Design the plate that joins an upright post to a cross rail at a corner of a drone's frame. Measure from the frame's outer corner, x along the rail and y along the post.

- Both tubes are 16 mm square with 1.5 mm walls, and their outer faces are flush.
- The post has 3.1 mm holes at (8, 10), (8, 30) and (8, 52). The rail has them at (27, 8), (43, 8) and (59, 8).
- At one of the four corners an M3 bolt from a tail bracket uses the hole at (59, 8).
- A hard landing puts 260 N through the joint, from the rail into the post and along it.
- The inside of the tubes can't be reached once the frame is closed.
- People lift the machine by its frame.
- 20 a year.

A flat plate does the whole job, so it is cut by laser from 1.5 mm 6061-T6 sheet and tumbled to take the sharp edge off for the hands that lift it. Blind 3 mm rivets suit tubes that are closed behind.

The plate is an L with arms 66 and 62 mm long. Each arm is 17 mm wide at its end, to cover the 16 mm tube, and a straight slope joins them. That web keeps the corner square.

With 260 N on the rail's rivets, 35 mm from the post's line, the post's three rivets take 9.1 N m. The outermost carries about 220 N from that and 87 N of direct load, together 236 N. On a 3.1 mm hole in 1.5 mm sheet that is 51 MPa. The hole at (59, 8) also passes the M3 bolt, so all four plates are the same.

The model, in CadQuery:

```python
"""End gusset."""

import cadquery as cq

TUBE = 16
SHEET, RIVET_HOLE = 1.5, 3.1
POST_RIVETS, CROSS_RIVETS = (10, 30, 52), (27, 43, 59)  # from the frame's corner

ON_POST = [(TUBE / 2, b) for b in POST_RIVETS]
ON_CROSS = [(a, TUBE / 2) for a in CROSS_RIVETS]

corners, rivets = [(0, 0), (66, 0), (66, 17), (17, 62), (0, 62)], ON_POST + ON_CROSS

result = (
    cq.Workplane("XY")
    .polyline(corners)
    .close()
    .extrude(SHEET)
    .edges("|Z")
    .fillet(1.5)
    .faces(">Z")
    .workplane(origin=(0, 0, 0))
    .pushPoints(rivets)
    .hole(RIVET_HOLE)
)
```
